Job: join a valve's lever to its stem and guide the latch pin. Heights are from the pipe's axis, which the stem crosses at right angles.

The stem has a shoulder at 40.2 mm. Above it stands a 9.9 mm square, up to 50.7, its flats at 45° to the lever. One flat, 45° clockwise from the latch pin as seen from above, has a conical dimple, 4.5 wide, centred at 46.3 mm. The lever is a 10.04 mm tube at 62 mm, and its inner end lies 1.2 mm past the stem's axis. On the same line, beyond that end, a 9.95 mm latch pin slides 4 mm.

The hub turns inside a fixed collar of 26 mm bore with its floor at 40 mm. A 7 mm access hole in the collar, at 46.5 mm, faces the dimple when the valve is open.

A knock of 150 N may hit the knob in any direction, 125 mm from the stem. The hub has to lift off for service. We build 2,000 a year.

Everything hangs on two bores at right angles, so this is a 304 bar part: turned, broached, then reamed across. The outside is 25.9 mm, 0.05 clear of the collar all round. It rests on the stem's shoulder and so stays 0.2 mm off the collar's floor.

One 10 mm bore runs right through at 62 mm. The 10.04 tube is pressed 14 mm into one end and the pin slides in the other, so both are in line from a single reaming.

The socket is 10 mm square and 11 deep. Its round pilot goes to 15 mm, which leaves 4 mm for the broach's chips and 1.8 mm of metal under the lever's bore.

An M6 hole at 46.5 mm takes a cone-point set screw. It lies 0.2 mm above the dimple's centre, so tightening pulls the hub down on the shoulder. Slackening that one screw frees the handle.

The part in build123d (millimetres):

```python
"""Hub. Its top face is z = 0, 71 mm above the pipe's axis, and +X points to the latch pin's end."""

from build123d import *

EDGE = 0.4  # broken edges
FIT = 0.1  # clearance, taken off the shaft
HUB_D = 26
CUP_DEPTH = 31
HUB_LEN = CUP_DEPTH - 2 * FIT  # the stem's shoulder holds the hub just off the collar's floor
LEVER_DROP = 9
SCREW_ANGLE = 45
SCREW_DROP = 24.5
SCREW_D = 6
SQUARE, SOCKET_DEPTH, PILOT_D, PILOT_DEPTH = 10, 11, 10.2, 15  # the pilot's flat-bottomed end takes the broach's chips
LEVER_D = 10
UP = (Align.CENTER, Align.CENTER, Align.MIN)
DOWN = (Align.CENTER, Align.CENTER, Align.MAX)


def rims(part, *places):
    """The circular edges round Z at each (diameter, height)."""
    circles = part.edges().filter_by(GeomType.CIRCLE)
    return [e for e in circles for d, z in places if abs(e.radius - d / 2) < 0.01 and (e.arc_center - Vector(0, 0, z)).length < 0.01]


def radial(angle, radius, drop):
    """A plane on the collar or hub that faces outward, so many degrees clockwise from +X."""
    way = Vector(1, 0, 0).rotate(Axis.Z, -angle)
    return Plane(way * radius - Vector(0, 0, drop), z_dir=way)


d = HUB_D - FIT
with BuildPart() as hub:
    Cylinder(d / 2, HUB_LEN, align=DOWN)
    chamfer(rims(hub, (d, 0), (d, -HUB_LEN)), EDGE)
    with Locations(radial(0, 0, LEVER_DROP)):  # holds the lever and guides the latch pin
        Hole(LEVER_D / 2)
    with Locations(-Plane.XY.offset(-HUB_LEN)):  # square socket
        Cylinder(PILOT_D / 2, PILOT_DEPTH, align=DOWN, mode=Mode.SUBTRACT)
        Box(SQUARE, SQUARE, SOCKET_DEPTH, rotation=(0, 0, SCREW_ANGLE), align=DOWN, mode=Mode.SUBTRACT)
    with Locations(radial(SCREW_ANGLE, 0, SCREW_DROP)):  # M6 for the set screw
        Cylinder(SCREW_D / 2, HUB_D, align=UP, mode=Mode.SUBTRACT)

result = hub.part
```
